Under a robot's base plate, two steel hanger plates face each other across the middle, near a pair of driven wheels. This part joins them. When the robot turns on the spot, the left and right wheels push in opposite directions and try to twist one side of the plate against the other. At the rear, a window in the plate weakens it just there.

- Gap between the hangers' inner faces: 296 mm.
- Centre line: 82 mm below the plate's underside.
- Each hanger is 76 mm wide and ends 40 mm below the centre line, with 30 mm radii on its lower corners. A Ø20 hole lies on the centre line.
- Load: 300 N m of twist about the centre line.
- Drive motors swing past below, their tops 107 mm under the centre line.
- Wet, dirty surroundings; welded and painted with the frame.
- Two a robot, 120 a year.

The load is pure twist, so the section should be closed and round. I saw the part from Ø60 × 2 mm tube in S355, square at both ends, 296 mm long to meet the hangers' faces. It needs no other work before welding.

Thin-wall torsion gives 300,000 / (2 × π × 29² × 2) = 28 MPa, so the wall has ample strength. A flat bar of the same weight would twist far more.

The diameter comes from the hangers. Their edges come within 38 mm of the centre, so a radius of 30 mm leaves at least 8 mm of plate for a fillet weld all the way round. The tube's underside stays 77 mm above the motors.

There are no holes in the tube itself; the hangers' own holes open its inside. Left open in these wet surroundings, those Ø20 holes let water in, and up to 28 − 10 = 18 mm of it stands below their edges and rusts the bare 2 mm wall from inside. So I ask the frame's designer for a rubber plug in each Ø20 hole, two a tube, pushed in once the frame is painted and the tube is drained and dry. Since the tube lies level, it drains only with the frame stood on its side.

The model, in build123d:

```python
"""Cross tube. Its centre line is drawn along z, with z = 0 at mid-length; in the robot it lies level, from hanger to hanger."""

from build123d import *

CROSS_D = 60
CROSS_WALL = 2
HANGER_X = 148

with BuildPart() as tube:
    Cylinder(CROSS_D / 2, 2 * HANGER_X)
    Cylinder(CROSS_D / 2 - CROSS_WALL, 2 * HANGER_X, mode=Mode.SUBTRACT)

result = tube.part
```
